- Closes the opening between two legs of a plasma cutting table, so that sparks and dross stay inside.
- Datum: the middle of the bay, the legs' outer faces, and the floor.
- The legs' facing sides are 1,580 mm apart. The weld may put this out by 2 mm.
- A tube below ends at 210 mm; a tube above starts at 536 mm.
- Each leg has M4 threads in its outer face, 812 mm from the middle, at heights of 320 and 490 mm.
- The leg's face is 80 mm wide and is shared with the next bay, so only the nearest 39 mm may be covered.
- A moving gantry passes 45 mm outside the legs, from 465 mm up.
- No load but its own weight and handling. It must come off from outside.
- 480 a year.

The opening is large and the load small, so thin sheet will do: 1.5 mm DC01, laser-cut and bent on the brake.

Each end has two bends that form a step. The panel's face lies 15 mm behind the legs' faces, and a wing comes forward to lap 36 mm of the leg. The screws then go in from outside. The two steps also stiffen the ends. The long edges are plain, so the panel is limp across its face. Held flat by its ends, it sags about 150 mm under its own weight; the stress is then some 95 MPa, and DC01 yields at 140 MPa or more, so it springs back. It is best carried on edge, as it hangs on the table.

The panel is 322 mm high, which leaves 2 mm to the tube above and below. It stays 3 mm clear of each leg, and its screw holes are slots 4.5 mm wide with 6 mm between their end centres, laid lengthwise. Together these take up the bay's 2 mm of weld error. With the wing on the leg, only 1.5 mm and a screw head stand out toward the gantry.

The model, in CadQuery:

```python
"""Long panel. x = 0 is the middle of the bay and -y points out of the table.
y = 0 is the panel's outer face, 15 mm behind the legs' faces; z = 0 is its lower edge, 212 mm above the floor."""

import cadquery as cq

HALF_LENGTH = 2320
LEG = 80
LEG_YS = (LEG / 2 - HALF_LENGTH, -620, 620, HALF_LENGTH - LEG / 2)
LONG_BAY = LEG_YS[1] - LEG_YS[0] - LEG
PANEL_T, PANEL_RECESS, PANEL_SCREW_ZS = 1.5, 15, (320, 490)
PANEL_GAP, PANEL_LAP, PANEL_SCREW_IN, PANEL_SLOT = 3, 36, 22, 6  # wings lap the legs; gap and slots take up a welded bay's length
SIDE_PANEL_Z = (212, 534)
CLEAR = {3: 3.4, 4: 4.5, 5: 5.5, 6: 6.6, 8: 9}
BOTH = (-1, 1)

bay = LONG_BAY
heights = SIDE_PANEL_Z

x, tip, lap = bay / 2 - PANEL_GAP, bay / 2 + PANEL_LAP, -PANEL_RECESS
near = [(tip, lap), (x, lap), (x, PANEL_T), (-x, PANEL_T), (-x, lap), (-tip, lap)]
far = [
    (tip, lap - PANEL_T),
    (x - PANEL_T, lap - PANEL_T),
    (x - PANEL_T, 0),
    (PANEL_T - x, 0),
    (PANEL_T - x, lap - PANEL_T),
    (-tip, lap - PANEL_T),
]
sheet = cq.Workplane("XY").polyline(near + far[::-1]).close().extrude(heights[1] - heights[0])

# bends: inside radius, then outside radius
sheet = (
    sheet.edges("|Z")
    .filter(lambda e: abs(e.Center().x) < tip - 1 and lap - 1 < e.Center().y < 1)
    .fillet(PANEL_T)
)
sheet = (
    sheet.edges("|Z")
    .filter(lambda e: abs(e.Center().x) < tip - 1 and not lap - 1 < e.Center().y < 1)
    .fillet(2 * PANEL_T)
)

slots = (
    cq.Workplane("XZ")
    .workplane(offset=PANEL_RECESS)
    .pushPoints([(s * (bay / 2 + PANEL_SCREW_IN), z - heights[0]) for s in BOTH for z in PANEL_SCREW_ZS])
    .slot2D(PANEL_SLOT + CLEAR[4], CLEAR[4])
    .extrude(PANEL_T)
)

result = sheet.cut(slots)
```
